- Back shell for the touch screen and stop button on a delivery robot's head, sloping 30 degrees from level.
- Datum: middle of the screen on the shell's back face; y up the slope, z out.
- Behind: a steel plate that reaches from y −96 to 58, with M5 screws at (±48, 35) and (±68, 35), 4 mm dowels at (±58, 27) and a cable opening 66 × 20 at (0, 42).
- Inside: touch computer, 165 × 104 × 13, its front at z 22; stop button at (0, −82), reaching in to z 4.4.
- In front: a flat bezel with its back at z 23.4, on a foam gasket 2 mm thick that wants 30% squeeze. Its 2.9 mm tapping screws are at (±65, 57.5), (±70, −60) and (±26, −90).
- The head behind is about 210 mm wide.
- 150 N on the screen or the button.
- Wiped wet daily; water that gets in must run out.
- 1,500 a year.

This is a shallow box with bosses, open to the front, so it is moulded in ABS and drawn straight off its core. It is 180 by 170 mm: the screen's frame, and a chin below for the stop button. The sides taper by 3 degrees. The wall is 2.5 mm, which leaves 1.9 mm behind the button's contacts.

The rim stands at z 22 and the six bezel bosses at 23.4. The bezel stops on the bosses with the 2 mm gasket squeezed to 1.4, however hard the screws are driven. Four pegs, 9 high, back the computer's corners; 9 + 13 puts its front at 22.

The back lies on the steel plate, which takes the push on screen and button. One dowel enters a 4.1 mm hole and the other a slot, so moulding shrinkage can't jam them. Four drain slots, 10 by 3 mm, lie along the chin's lowest line, where the slope brings the water. The cable opening lies in its way: without a lip, water that gets in above it, over a width of 66 mm, runs through it into the head. So a lip 3 mm high, and 1.5 mm thick at its foot, runs along the opening's upper edge and down both sides, and leads the water past it. It ends at z 5.5, 3.5 mm short of the computer. The lower edge has no lip, as the stop button's cable passes there.

The part in CadQuery (millimetres):

```python
"""Screen housing."""

import math
import cadquery as cq

WALL = 3  # cutting depth for the openings in the back; the wall itself is CUP_FLOOR
SCREEN_BOX = (180, 132, 22)
SCREEN_CHIN = 38
SCREEN_SCREWS = [(x, 35) for x in (-68, -48, 48, 68)]
SCREEN_DOWELS = [(-58, 27), (58, 27)]
SCREEN_DRAINS, SCREEN_DRAIN = [(x, -98.6) for x in (-62, -42, 42, 62)], (10, 3)  # along the chin's lowest line
GASKET_T = 2
BEZEL_SEAT = SCREEN_BOX[2] + 0.7 * GASKET_T  # the bosses stop the bezel when its gaskets are squeezed by 30%
SCREEN_PORT, SCREEN_PORT_UP = (66, 20), 42
SCREEN_LIP = (1.5, 3)  # over the cable opening and down its sides: thick at its foot, high
BEZEL_SCREWS = [(s * x, y) for x, y in ((65, 57.5), (70, -60), (26, -90)) for s in (-1, 1)]
DOWEL_SLIP = 4.1
DOWEL_SLOT = (6, 4.2)
TOUCH = (165, 104, 13)
CUP_FLOOR = 2.5
CLEAR = {3: 3.4, 4: 4.5, 5: 5.5, 6: 6.6, 8: 9}  # clearance holes, ISO 273 medium


def tan(degrees):
    return math.tan(math.radians(degrees))


def corners(x, y):
    return [(i * x, j * y) for j in (-1, 1) for i in (-1, 1)]


def cone(point, way, root, length, draft=1.0):
    """A boss or core pin of radius root that stands on a point and narrows by its draft."""
    return cq.Solid.makeCone(root, root - length * tan(draft), length, cq.Vector(*point), cq.Vector(*way))


def rounded(wide, high, radius):
    return cq.Sketch().rect(wide, high).vertices().fillet(radius)


def drafted(wide, high, radius, length, draft):
    """A rounded block that stands on the XY plane, or hangs from it, and narrows by its draft."""
    inset = abs(length) * tan(draft)
    end = rounded(wide - 2 * inset, high - 2 * inset, radius - inset)
    return (
        cq.Workplane("XY")
        .placeSketch(rounded(wide, high, radius), end.moved(cq.Location(cq.Vector(0, 0, length))))
        .loft(ruled=True)
    )


def screen_body(wall=0.0):
    w, h, deep = SCREEN_BOX
    top = deep + bool(wall)
    return (
        drafted(w - 2 * wall, h + SCREEN_CHIN - 2 * wall, 16 - wall, wall - top, 3)
        .translate((0, -SCREEN_CHIN / 2, top))
        .faces("<Z")
        .edges()
        .fillet(5 - wall)
    )


def port_lip():
    """It leads water round the cable opening, 0.5 outside its edge; it is open below, where the stop button's cable passes."""
    (wide, high), (thick, rise) = SCREEN_PORT, SCREEN_LIP
    low, root = SCREEN_PORT_UP - high / 2, CUP_FLOOR - 0.5
    outer, inner = (
        drafted(wide + 2 * more, 2 * (high + more), 6 + more, up, draft)
        for more, up, draft in ((thick + 0.5, rise + 0.5, 1), (0.5, 2 * rise, -1))
    )
    below = cq.Workplane("XY").box(2 * wide, 4 * high, 4 * rise).translate((0, -2 * high, 0))
    return outer.cut(inner).cut(below).translate((0, low, root))


deep = SCREEN_BOX[2]
housing = screen_body().cut(screen_body(CUP_FLOOR))
for x, y in BEZEL_SCREWS:  # bosses for the bezel
    housing = housing.union(cone((x, y, 1), (0, 0, 1), 3.2, BEZEL_SEAT - 1, 0.7))
    housing = housing.cut(cone((x, y, BEZEL_SEAT), (0, 0, -1), 1.2, 8, 0.6))
for x, y in corners(TOUCH[0] / 2 - 8, TOUCH[1] / 2 - 8):  # pegs on which the bezel clamps the touch computer
    housing = housing.union(cone((x, y, 1), (0, 0, 1), 2, deep - TOUCH[2] - 1))
housing = housing.union(port_lip())

port = cq.Workplane("XY", origin=(0, SCREEN_PORT_UP, 0)).placeSketch(rounded(*SCREEN_PORT, 6)).extrude(WALL)
screws = cq.Workplane("XY").pushPoints(SCREEN_SCREWS).circle(CLEAR[5] / 2).extrude(WALL)
housing = housing.cut(port).cut(screws)

hole, slot = SCREEN_DOWELS
housing = housing.cut(cq.Workplane("XY").pushPoints([hole]).circle(DOWEL_SLIP / 2).extrude(WALL, both=True))
housing = housing.cut(cq.Workplane("XY").pushPoints([slot]).slot2D(*DOWEL_SLOT).extrude(WALL, both=True))
housing = housing.cut(cq.Workplane("XY").pushPoints(SCREEN_DRAINS).slot2D(*SCREEN_DRAIN).extrude(2 * WALL))

result = housing
```
